A hydraulic cylinder slides the mast of a drilling rig along its cradle. This part is the cylinder's pressure tube. All positions are measured along the axis from the base pin.

- Piston seal: 70 mm bore, 780 mm stroke. Retracted, the piston lies at 96 to 132 mm, with its nut behind it from 74 mm.
- Base: a welded plug ends at 64 mm, and its 69.8 mm spigot reaches 6 mm into the tube.
- Gland: screws in with an M75x2 thread that lies between 937 and 952 mm. Its collar seats on the tube's end at 956 mm, and its slim nose starts at 912 mm.
- Two port bosses with 8.8 mm spigots are welded on in line. No seal may cross a port.
- A 28 mm pad for the load valve is welded on at 420 mm, in line with the port bosses. It needs no hole in the tube.
- Working pressure 120 bar; the pump circuit can reach 250 bar.
- A plate lies 62 mm above the axis.
- Outdoors, in dust and rain.
- 12 a year.

The seal needs a smooth, round bore over its whole travel, so I start from honed cold-drawn S355 tube, 85 mm outside and 70 mm inside, and only turn its ends. It runs from 64 to 956 mm, so 892 mm long. The valve pad's weld lies within the seal's travel and can draw the bore in, so the bore must be gauged after welding and honed again where it is tight.

The thread is the thinnest place, with a 5 mm wall. Even if oil got past the gland's seal, the hoop stress there would be 12 × 75 / (2 × 5) = 90 MPa at 120 bar and 188 MPa at 250 bar, still well below yield. A short taper leads from the bore out to the thread.

The base end is bevelled at 30° down to a 1.5 mm land. With the same bevel on the base this makes a 60° V, and the spigot backs the root of the weld.

The two 9 mm port holes are at 88 and 914 mm. The first lies over the piston's nut and the second over the gland's slim nose, so the piston seal reaches neither edge in service. At assembly, though, the piston goes in from the gland's end, and its seal must cross the hole at 914 mm. The free seal stands 1 mm proud of the bore, so it bulges into the hole, and a sharp inner edge could cut it. I therefore round that edge to 1 mm, and have it polished after the last honing, before the piston goes in. The rounding widens the hole's mouth to 11 mm, from 908.5 to 919.5 mm. That still clears the piston seal, which ends at 907 mm at full stroke, and the gland's O-ring groove, which starts at 922.5 mm.

The part in CadQuery (millimetres):

```python
"""Barrel 70x780: z runs along the axis from the base pin. The ports look along +x, which is sideways on the cradle; the plate above the cylinder lies toward -y."""

import math
import cadquery as cq

NECK = 50
BASE_T, SPIGOT = 14, 6
NUT_ROOM, PISTON_L, GLAND_L, GLAND_THREAD_L = 26, 36, 44, 22
TUBE_START = NECK + BASE_T
PISTON_START = TUBE_START + SPIGOT + NUT_ROOM
PISTON_END = PISTON_START + PISTON_L
WALL = 7.5
GLAND_STEP = 5
BASE_BEVEL, BASE_LAND = 30, 1.5  # tube and base make a V of 60 degrees; the spigot backs its root
BEVEL_RUN = (WALL - BASE_LAND) * math.tan(math.radians(BASE_BEVEL))
PORT_SPIGOT = 9
PORT_EDGE_R = 1  # the piston seal crosses the gland port's inner edge at assembly; polished after the last honing
BASE_PORT, GLAND_PORT = TUBE_START + 24, PISTON_END + 2  # over the piston's nut and over the gland's nose, so that no seal reaches a port in service
BORE, STROKE = 70, 780
EDGE = 1

end, r = PISTON_END + STROKE + GLAND_L, BORE / 2
radius = r + WALL
mouth = end - GLAND_THREAD_L

barrel = (
    cq.Workplane("YZ")  # keeps the seam of the revolved faces clear of the ports
    .polyline(
        [
            (r, TUBE_START),
            (r + BASE_LAND, TUBE_START),
            (radius, TUBE_START + BEVEL_RUN),
            (radius, end - EDGE),
            (radius - EDGE, end),
            (r + GLAND_STEP / 2, end),
            (r + GLAND_STEP / 2, mouth),
            (r, mouth - 4),
        ]
    )
    .close()
    .revolve(360, (0, 0), (0, 1))
)

ports = (
    cq.Workplane("YZ")
    .pushPoints([(0, BASE_PORT), (0, GLAND_PORT + STROKE)])
    .circle(PORT_SPIGOT / 2)
    .extrude(radius + 1)
)

result = (
    barrel.cut(ports)
    .edges(cq.selectors.NearestToPointSelector((r, 0, GLAND_PORT + STROKE)))
    .fillet(PORT_EDGE_R)
)
```
